- The sill below a battery hatch. It closes the slot under the hatch and catches the drawer if it droops.
- Datum: the hatch's middle for x; y = 0 at the vehicle's middle, outward negative; z = 0 at the floor.
- Seat: a 3 mm steel floor, top at z = 82, which ends at y = -438. It has a cut-out from y = -365 inward. Two M5 clinch nuts sit under it at x = ±40, y = -400.
- The outer skin lies at y = -443 and has a notch 127 wide, up to z = 89.5, for the sill.
- A steel drawer weighing 53 kg passes over it on runners, with its underside at z = 91. It is drawn out by hand, 880 mm. When it is shut, its inner end is at y = 404, and the hatch on its outer end has its lower edge at z = 90.5 and its back at y = -441.
- 40 a year.

Normally the drawer clears the sill by 1 mm, and the hatch on it by 0.5 mm. When it hangs far out and droops, steel would scrape on painted steel. Acetal slides dry and spares both surfaces.

Drawn out all 880 mm, the drawer has its inner end at y = -476, 30 mm beyond the sill, which then no longer catches it. On the way back, an end that hangs over 1 mm low would butt against a square outer edge, and so would the hatch if it hung over 0.5 mm low. So the outer top edge has a 3 mm chamfer at 45°, which lifts a drawer that hangs less than 4 mm low, and a hatch less than 3.5 mm. The chamfer stands proud of the skin, because the drawer is 178 mm wide and the hatch 289 mm: beside the notch they would otherwise butt against the skin's edge at z = 89.5. This way they are up at z = 90 when they reach it.

The sill is 8 mm thick, from the floor to 0.5 mm above the notch, at z = 90. It is 125 mm wide, 1 mm short of the notch on each side. Outward its flat top ends flush with the skin, and the chamfer runs on to y = -446. Inward it stops at y = -380, 15 mm before the floor's cut-out, so it is backed almost everywhere.

Two M5 screws at x = ±40 hold it. Their heads are countersunk, since the drawer passes 1 mm above. The shape is flat with a chamfer and two countersunk holes, so it is milled from 8 mm sheet; 40 a year don't repay a mould. A laser could cut the outline, but not the countersinks or the chamfer. Acetal then also gives off formaldehyde and burns with a flame that is hard to see, so it needs fume extraction and someone who watches the cut.

The part in CadQuery (millimetres):

```python
"""Battery slide. The sill under the hatch. Here x = 0 is the vehicle's middle, and the hatch's middle is at x = -326."""

import cadquery as cq

HALF_W = 443
SEAM = 0.5
HATCH_X = -326
BAY_FLOOR = 82
SLIDE_T = 8
SLIDE_W = 126
SLIDE_LEAD = 3  # the lead-in stands so far proud of the skin, and lifts a drooping drawer over the skin's edge
SUNK_CLEAR = {3: 4, 4: 5, 5: 6, 6: 7, 8: 9}

SLIDE_SCREWS = [(x, 0) for x in (-40, 40)]


def sunk_head(size):
    return 2.24 * size + 0.08


front, back = -HALF_W - SLIDE_LEAD, -380
slide = (
    cq.Workplane("XY", origin=(HATCH_X, (front + back) / 2, BAY_FLOOR))
    .box(SLIDE_W - 2 * SEAM, back - front, SLIDE_T, centered=(True, True, False))
    .edges("|Z")
    .fillet(2)
)

nose, top = front - 1, BAY_FLOOR + SLIDE_T + 1  # the cut starts 1 clear of the sill
lead_in = (
    cq.Workplane("YZ", origin=(HATCH_X - SLIDE_W / 2, 0, 0))
    .polyline([(1 - HALF_W, top), (nose, top), (nose, top - SLIDE_LEAD - 2)])
    .close()
    .extrude(SLIDE_W)
)

# Holes for ISO 10642 screws whose heads lie flush with the top.
result = (
    slide.cut(lead_in)
    .faces(">Z")
    .workplane(origin=(HATCH_X, -400, BAY_FLOOR + SLIDE_T))
    .pushPoints(SLIDE_SCREWS)
    .cskHole(SUNK_CLEAR[5], sunk_head(5), 90)
)
```
